Three wires leave a servo's metal case through its end wall. This piece seals the opening and keeps a tug on the lead away from the solder joints.
- Datum: outer face of the wall, centre of the opening, x inward.
- Opening: a round-ended slot 5.8 × 2.7 mm, through a wall 2.1 mm thick, outer edge broken by 0.1 mm.
- Wires: three of 1.5 mm, side by side at 1.5 mm pitch, threaded through before they are soldered.
- A circuit board begins at x = 3.2.
- Outside, 10 mm is free in front of the wall. The lead is bent there in use.
- It goes in from outside by hand and must stay without glue.
- Splashes, dust, gear grease, up to about 80 °C.
- One per servo, 5,000 servos a year.

Grease rules out natural rubber, so the grommet is nitrile. It is pressed in a two-part mould, over a blade that leaves the way for the wires.

A neck fills the slot. Behind the wall a barb stands 0.45 mm proud and tapers at 30°, so it pushes in easily and resists coming out. It ends at x = 3.0, clear of the board. Outside, a 6.4 × 3.1 mm waist rests on the wall, backed by a 6.9 × 3.6 mm flange, and stops the piece from being pushed through.

The seal is a bead 1.1 mm long round the middle of the neck, 0.1 mm proud. The wire holes are 1.3 mm for 1.5 mm wires. Between wire and metal, 0.8 mm of rubber is therefore squeezed into 0.6 mm, or 25%. That closes both leak paths and grips the lead against a pull.

A nose reaches 5.3 mm out of the case and supports the wires where they bend.

The model, in CadQuery:

```python
"""Grommet. About the lead's centre line; x = 0 is the outside of the case."""

import cadquery as cq

CASE_L = 40
BAY_X = 10
COVER_HALF = 7.9
WIRE_D = 1.5
NOSE_L, NOSE_W, NOSE_H, NOSE_TAPER, GROMMET_R = 5.3, 6.2, 2.9, 2, 0.5
FLANGE_L, FLANGE_W, FLANGE_H = 0.9, 6.9, 3.6
WAIST_L, WAIST_W, WAIST_H = 0.5, 6.4, 3.1
MOUTH_W, MOUTH_H, MOUTH_DEPTH = 5, 1.7, 0.5
WINDOW_W = 5.8
WINDOW_H = 2.7
BARB_L, BARB_H, BARB_TAPER, BEAD_L, BEAD_H, RIBBON_WEB, WIRE_GRIP = 0.9, 0.45, 30, 1.1, 0.1, 0.8, 0.2


def rounded_rect(width, height):
    """A rectangle with the grommet's corner radius."""
    return cq.Sketch().rect(width, height).vertices().fillet(GROMMET_R).reset()


def ribbon():
    """The way of the three wires through the grommet, along x; it is narrower than they are, and grips them against a pull."""
    return (
        cq.Workplane("YZ")
        .rect(2 * WIRE_D, RIBBON_WEB)
        .extrude(2 * NOSE_L, both=True)
        .pushPoints([(-WIRE_D, 0), (0, 0), (WIRE_D, 0)])
        .circle((WIRE_D - WIRE_GRIP) / 2)
        .extrude(2 * NOSE_L, both=True)
    )


def mouth():
    """The recess in the grommet's nose from which the wires leave."""
    return (
        cq.Workplane("YZ", origin=(-NOSE_L, 0, 0))
        .placeSketch(rounded_rect(MOUTH_W, MOUTH_H))
        .extrude(MOUTH_DEPTH)
    )


wall = CASE_L / 2 - BAY_X - COVER_HALF
nose = (
    cq.Workplane("YZ", origin=(-NOSE_L, 0, 0))
    .placeSketch(rounded_rect(NOSE_W, NOSE_H))
    .extrude(NOSE_L - FLANGE_L - WAIST_L, taper=-NOSE_TAPER)
    .faces("<X")
    .edges()
    .fillet(GROMMET_R / 2)
)
flange = (
    cq.Workplane("YZ", origin=(-WAIST_L, 0, 0))
    .placeSketch(rounded_rect(FLANGE_W, FLANGE_H))
    .extrude(-FLANGE_L)
)
waist = cq.Workplane("YZ").placeSketch(rounded_rect(WAIST_W, WAIST_H)).extrude(-WAIST_L)
grommet = nose.union(flange).union(waist)

# neck, the bead that is squeezed 25% in the window and closes on the wires, and the barb
for x, length, proud, taper in ((0, wall, 0, 0), ((wall - BEAD_L) / 2, BEAD_L, BEAD_H, 0), (wall, BARB_L, BARB_H, BARB_TAPER)):
    grommet = grommet.union(
        cq.Workplane("YZ", origin=(x, 0, 0))
        .slot2D(WINDOW_W + 2 * proud, WINDOW_H + 2 * proud)
        .extrude(length, taper=taper)
    )

result = grommet.cut(ribbon()).cut(mouth())
```
